A door must keep UV light and air inside a chamber. Your part is the seal along the top and bottom of the opening, 1,200 pieces a year.

The opening in the front plate is 330 wide and 166 high. With the door shut, the door's flat steel face stands 3.0 mm from the plate. The seal is glued to the door and touches the plate just outside the opening. Two side seals complete the frame; the frame's inner edges are 322 apart across and 160 apart in height. The corners must close without a gap.

Bumpers below leave 10 mm outward from the inner edge. A 10 N magnet holds the door shut, so the seal may push back with only a small part of that. It meets UV and 70% ethanol.

With only 10 N to hold the door, a solid strip squeezed into the gap would push it open. A thin lip bends instead.

The profile has a glued foot 6 wide and 0.8 thick, and a lip about 0.75 thick that leans outward to 7.8. It stands 3.5 high free, so the 3.0 gap bends it by 0.5. For rubber of 5 MPa, a 6.1 mm lip pushes with 5 x 0.75³ / (4 x 6.1³) x 0.5, or 0.0012 N a millimetre. Round the whole frame of about 1 m that is 1.2 N.

EPDM withstands UV and ethanol. The profile is bought by length and cut with a sharp blade, as a saw would tear the lip; this needs no moulded frame. Each end is cut at 45 degrees, 322 long at the inner edge and longer outside, so that the lips meet at the corners.

Unglued, they would meet only while free. Pressed down from 2.0 to 1.5 above its root, the 6.1 mm lip reaches √(6.1² - 1.5²) - √(6.1² - 2.0²), or 0.15 mm, further out. Both lips of a corner do so, which would open the mitre by 0.15 x √2, or 0.2 mm, at the tips. Cut ends that only touch would therefore miss the need for closed corners, so the four mitres are glued together, lips included, with a cyanoacrylate made for EPDM. This is done with the door open, while the lips are free and meet. The glue goes on as a thin film, as a drop that ran between lip and foot would tie the lip down. The rubber covers all but the edge of the film from UV and ethanol.

A glued corner stretches instead of opening. Each lip end gives 0.15 mm over about 6 mm, or 2.5%, which is little for rubber and loads the glue with only 5 x 0.025, or 0.13 MPa. The stretch fades toward the root, so a lip end pulls with about half of 0.13 x 6.1 x 0.75, or 0.3 N. As the lip leans 1 in 4, that adds 0.07 N to its push. Eight lip ends add 0.6 N, and the whole seal pushes with about 1.8 N of the magnet's 10 N.

The model shows one length as it is cut, before gluing.

The part in OpenSCAD (millimetres):

```openscad
// Long seal. A mitred length of lip profile; it lies on the door's backing, its lip against the front plate round the opening, and keeps in UV light and air.

$fn = 96;

SEAL_W = 322;
SEAL_SECTION = [[0, 0], [6, 0], [6, 0.8], [2, 0.8], [7.8, 2.8], [7.5, 3.5], [0, 0.9]];
length = SEAL_W;
eps = 0.1;

// Plan of the seal with its 45 degree mitres, a little larger than the section in y;
// the mitres are glued to those of the side seals, lips included
module mitred_plan() {
    y0 = -eps;
    y1 = max([for (p = SEAL_SECTION) p[0]]) + eps;
    polygon([
        [-length / 2 - y0, y0],
        [length / 2 + y0, y0],
        [length / 2 + y1, y1],
        [-length / 2 - y1, y1]
    ]);
}

module seal() {
    height = max([for (p = SEAL_SECTION) p[1]]);
    intersection() {
        rotate([90, 0, 90])
            linear_extrude(height = 2 * length, center = true)
                polygon(SEAL_SECTION);
        translate([0, 0, -eps])
            linear_extrude(height = height + 2 * eps)
                mitred_plan();
    }
}

seal();
```
